Thirteen pouch cells, 10.3 kg together, stand on edge side by side in an underwater vehicle's dry hull, and this open-topped carrier holds them: with its foam squeezed the stack is 175.2 mm wide (178 mm loose), 104 mm high over its pads, and it swells with age. The end plates stand 356 mm apart and have slots 3.4 mm wide, 43.8 mm long and 5.5 mm deep, one centred 1.5 mm below the stack and one upright on each side, 89.1 mm from the middle and 52 mm above the stack's base. A 3 mm lid lies on top with five slots along each side, 23.8 mm long, 3.4 mm wide and 71.2 mm apart, centred 89.1 mm from the middle and, at the ends, 35.6 mm from the end plates; the hull's bore has a radius of 107.5 mm about an axis 59 mm above the stack's base, and ten carriers are needed a year.

A folded U follows the stack closely and leaves room in a round hull. It is cut by laser from 3 mm 5052 sheet, which bends without cracking at a 6 mm inside radius, then folded on the brake and anodised. The rounded lower corners reach 106.3 mm from the hull's axis, so they clear the bore by 1.2 mm; square corners would reach 109.8 mm and foul it.

Tongues 40 mm wide and 5 mm long, one on the floor and one on each wall at both ends, plug into the end plates, so the carrier needs no screws there.

The brake leaves the walls 1.5° open, about 2.7 mm at the top of each. The stack drops in and is squeezed as it sinks. Clamps then draw the walls upright, and five tabs of 20 mm on each enter the lid, which ties the walls against the cells' swelling.

CAD program (FreeCAD, mm):

```python
"""Battery channel. The brake leaves its walls 1.5 degrees open, so that the stack drops in and is squeezed as it sinks.

Two clamps then draw them upright, and their tabs enter slots of the lid, which ties them against the cells' swelling.

Drawn with the walls upright. x runs from one end plate's inner face; y and z are counted from the hull's axis, 59 mm above the stack's base."""

import FreeCAD as App
import Part
from FreeCAD import Vector

CELLS = 13
CELL = (320, 11, 100)
FLOOR_Z = -59
SWELL_GAP = 2.3
PACK_X = (-221, 135)
CHANNEL_T = 3
CHANNEL_BEND = 6
PAD = 2
TENON = 5
TENON_WIDTH = 40
WALL_TAB = 20
WALL_TABS = 5
SIDES = (1, -1)
CELL_PITCH = CELL[1] + SWELL_GAP
PACK_HALF = (CELLS * CELL_PITCH + SWELL_GAP) / 2
LID_Z = FLOOR_Z + CELL[2] + 2 * PAD
PACK_LENGTH = PACK_X[1] - PACK_X[0]
CELL_MIDDLE = (FLOOR_Z + LID_Z) / 2
MORTISES = [(0, FLOOR_Z - CHANNEL_T / 2, 0), (0, LID_Z + CHANNEL_T / 2, 0), *[(side * (PACK_HALF + CHANNEL_T / 2), CELL_MIDDLE, 90) for side in SIDES]]
WALL_TABS_X = [PACK_LENGTH * (k + 0.5) / WALL_TABS for k in range(WALL_TABS)]

t = CHANNEL_T


def rounded_block(half, base, radius):
    """Block up to the lid, with its two long bottom edges rounded."""
    block = Part.makeBox(PACK_LENGTH, 2 * half, LID_Z - base, Vector(0, -half, base))
    edges = [e for e in block.Edges if e.BoundBox.XLength > 1 and e.CenterOfMass.z < base + 1]
    return block.makeFillet(radius, edges)


channel = rounded_block(PACK_HALF + t, FLOOR_Z - t, CHANNEL_BEND + t).cut(rounded_block(PACK_HALF, FLOOR_Z, CHANNEL_BEND))

tenon = Part.makeBox(PACK_LENGTH + 2 * TENON, TENON_WIDTH, t, Vector(-TENON, -TENON_WIDTH / 2, -t / 2))
tenons = [
    tenon.rotated(Vector(0, 0, 0), Vector(1, 0, 0), turn).translated(Vector(0, y, z))
    for y, z, turn in (MORTISES[0], *MORTISES[2:])
]

tabs = [
    Part.makeBox(WALL_TAB, t, t, Vector(x - WALL_TAB / 2, side * (PACK_HALF + t / 2) - t / 2, LID_Z))
    for x in WALL_TABS_X
    for side in SIDES
]

result = channel.multiFuse(tenons + tabs).removeSplitter()
Part.show(result)
```
